Sealed 96-well plates in our PCR instrument must be pressed down from above and kept hot there, so that no condensation forms under the film. This part is the face that touches the film, at up to 110 °C.

Take the centre of the wells as datum. There are 12 x 8 wells at 9 mm pitch, with mouths 5.6 mm across; the ware measures 127.76 x 85.48 mm outside. Optics above must see into every well, and stray reflections disturb them.

An 80 W foil heater lies on the part's upper face, then an insulating layer. The whole stack hangs from a steel carrier by M3 screws at x ±50, y ±45. Nothing may stand proud towards the film. The force is 120 N in use and about 310 N if the clamp's sensor fails. A foam skirt round the part leaves 132 x 107 mm.

Plan for 1,500 a year.

The plate has to spread heat evenly and press every well's rim while light passes through. Aluminium conducts well, and a flat sheet with 96 eyes is quick to cut by laser. Black anodising cuts down reflections round the wells.

Each well has a 4.5 mm eye. That is smaller than the 5.6 mm mouth, so metal covers the whole rim and 0.55 mm inside it. Between the eyes 4.5 mm of metal remain to carry heat.

The plate is 3 mm thick and weighs about 83 g, or 75 J/K. The 80 W heater can warm it by 80 / 75 = 1.1 °C per second before losses.

It measures 116 x 102 mm. That covers all the wells, takes in the screws at y ±45 and leaves 2.5 mm or more to the skirt. Heated by 90 °C it grows 116 x 90 x 0.000023 = 0.2 mm, which this gap allows.

The four screw holes are countersunk to 6.9 mm on the film side, so the heads do not stand out.

CAD program (FreeCAD, mm):

```python
"""Contact plate."""

import FreeCAD as App
import Part
from FreeCAD import Vector

PITCH, COLUMNS, ROWS = 9, 12, 8
CONTACT_T = 3
PRESS_PLATE = (116, 102)
EYE_D = 4.5


def grid(dx, dy, nx=2, ny=2):
    return [((i - (nx - 1) / 2) * dx, (j - (ny - 1) / 2) * dy) for i in range(nx) for j in range(ny)]


WELLS = grid(PITCH, PITCH, COLUMNS, ROWS)
PRESS_SCREWS = grid(100, 90)


def holes(z, *sizes, depth):
    """Round holes both ways from a plane, as (diameter, places)."""
    return [Part.makeCylinder(d / 2, 2 * depth, Vector(x, y, z - depth)) for d, places in sizes for x, y in places]


def eyed_plate(thickness, eye=EYE_D):
    """A layer of the heated lid, with an eye over each well."""
    length, width = PRESS_PLATE
    plate = Part.makeBox(length, width, thickness, Vector(-length / 2, -width / 2, 0))
    corners = [e for e in plate.Edges if e.BoundBox.ZLength > thickness / 2]
    plate = plate.makeFillet(8, corners)
    return plate.cut(holes(0, (eye, WELLS), (3.4, PRESS_SCREWS), depth=thickness + 1))


plate = eyed_plate(CONTACT_T)
plate = plate.cut([Part.makeCone(3.45, 1.7, 1.75, Vector(x, y, 0)) for x, y in PRESS_SCREWS])

result = plate.removeSplitter()
Part.show(result)
```
